Four identical jaws, 90° apart, close together like an iris and press a wire ferrule into a square. Take the crimp axis as origin and this jaw's pin (4.96 mm) at x = 8.9 mm. The jaw rocks 23° on it, driven by a 6 mm round pocket in a ring whose bore is 13.2 mm in radius; the pocket lies 14.1 mm from the axis and swings equally to both sides of the pin's line. Ring and jaws share a 6.3 mm gap between two plates, whose outer faces are 12.3 mm apart. The jaw reaches the wire through a four-pointed window in each plate, 4.4 mm from the axis near the pins and 8.7 mm at the points, one of which lies 49° clockwise of this pin. The square must open to 4.5 mm, shut to almost nothing, keep closed corners at every size and grip at least 10 mm of tube against pull-out. At worst the pocket pushes with 2.8 kN and the tube with 2.3 kN. Yearly need: 200,000.

Neighbouring jaws turn by equal angles, so each sees the next one's tip travel on a circle with the radius of the pin spacing, 8.9 × √2 = 12.6 mm. The die face is that arc. The opposite flank is cut to the same radius, and a 0.08 mm seam lets them slide.

Seven ribs, 1.8 mm apart and 0.4 mm deep, hold the tube over 11 mm. The flank has matching grooves, 0.2 mm wider, so the jaws mesh.

Such curved, ribbed faces would be slow to grind on 200,000 pieces. I have the jaw metal injection moulded in 42CrMo4, hardened to 52 HRC, with only the 5 mm bore honed afterwards.

The body is 6 mm thick, which leaves 0.3 mm of float between the plates. The nose is 12 mm long and ends just inside their outer faces. The boss has a 4 mm radius and so clears the ring's bore by 0.3 mm. The tail is a 5.7 mm round, 5.2 mm from the pin, that can roll in its pocket.

The part in CadQuery (millimetres):

```python
"""Jaw."""

from math import cos, hypot, radians, sin
import cadquery as cq


def polar(r, angle, centre=(0, 0)):
    return centre[0] + r * cos(radians(angle)), centre[1] + r * sin(radians(angle))


RING_T = 2
STACK_T = 3 * RING_T
LOOSE = 0.2
JAW_BORE = 5
JAW_PIN_R = 8.9
SEAM_ANGLE = -58
SEAM = 0.04
NOSE = [(-2, 0), (2, -4.7), (3.5, -4.7), (4.2, 3.7)]  # before its die face and sliding face are cut
JAW_BOSS_R, TAIL_ARM, TAIL_D, JAW_SWING = 4, 5.2, 5.7, 23
JAW_BODY = [NOSE[0], (2, -5.3), (5, -7.3, 1), (7.6, -6.5, 2), polar(JAW_BOSS_R, -68, (JAW_PIN_R, 0)), (JAW_PIN_R, 3.8), NOSE[-1]]
TAIL = polar(TAIL_ARM, -JAW_SWING / 2, (JAW_PIN_R, 0))
DIE_R, DIE_W, RIBS, RIB_PITCH, RIB_DEPTH, RIB_CREST, RIB_FLANK = hypot(JAW_PIN_R, JAW_PIN_R), 12, 7, 1.8, 0.4, 0.2, 0.3


def prism(corners, bottom, top):
    """A prism through corners (x, y) or (x, y, radius)."""
    body = (
        cq.Workplane("XY", origin=(0, 0, bottom))
        .polyline([c[:2] for c in corners])
        .close()
        .extrude(top - bottom)
    )
    for x, y, *radius in corners:
        if radius:
            corner = cq.selectors.NearestToPointSelector((x, y, (bottom + top) / 2))
            body = body.edges("|Z").edges(corner).fillet(radius[0])
    return body


def ribbed_drum(crest):
    """The die's section, turned about the centre of its arc."""
    rib = (RIB_DEPTH, -crest / 2 - RIB_FLANK), (0, -crest / 2), (0, crest / 2), (RIB_DEPTH, crest / 2 + RIB_FLANK)
    ribs = [(DIE_R - depth, RIB_PITCH * (k - (RIBS - 1) / 2) + z) for k in range(RIBS) for depth, z in rib][1:-1]
    return (
        cq.Workplane("XZ")
        .polyline([(0, ribs[0][1]), *ribs, (0, ribs[-1][1])])
        .close()
        .revolve(360, (0, 0, 0), (0, 1, 0))
    )


bore = JAW_BORE

die, sliding = ribbed_drum(RIB_CREST), ribbed_drum(RIB_CREST + LOOSE)
end = (RIB_PITCH * (RIBS - 1) + RIB_CREST) / 2

jaw = (
    prism(NOSE, -DIE_W / 2, DIE_W / 2)
    .union(prism(JAW_BODY, -STACK_T / 2, STACK_T / 2))
    .intersect(die.translate((*polar(DIE_R + SEAM, -45), 0)))
)

seam = prism([(SEAM, SEAM), (DIE_R, SEAM), (SEAM, DIE_R)], end, DIE_W / 2)
cheek = prism(NOSE, end, DIE_W / 2).intersect(seam.rotate((0, 0, 0), (0, 0, 1), SEAM_ANGLE))
jaw = (
    jaw.union(cheek)
    .union(cheek.mirror("XY"))
    .cut(sliding.translate((*polar(DIE_R - SEAM, -135), 0)))
)

plan = cq.Workplane("XY", origin=(0, 0, -STACK_T / 2))
boss = plan.moveTo(JAW_PIN_R, 0).circle(JAW_BOSS_R).extrude(STACK_T)
tail = plan.moveTo(*TAIL).circle(TAIL_D / 2).extrude(STACK_T)
lever = boss.union(tail).edges("|Z").filter(lambda e: e.Center().x < TAIL[0]).fillet(1)

jaw = jaw.union(lever).cut(plan.moveTo(JAW_PIN_R, 0).circle(bore / 2).extrude(STACK_T))

result = jaw
```
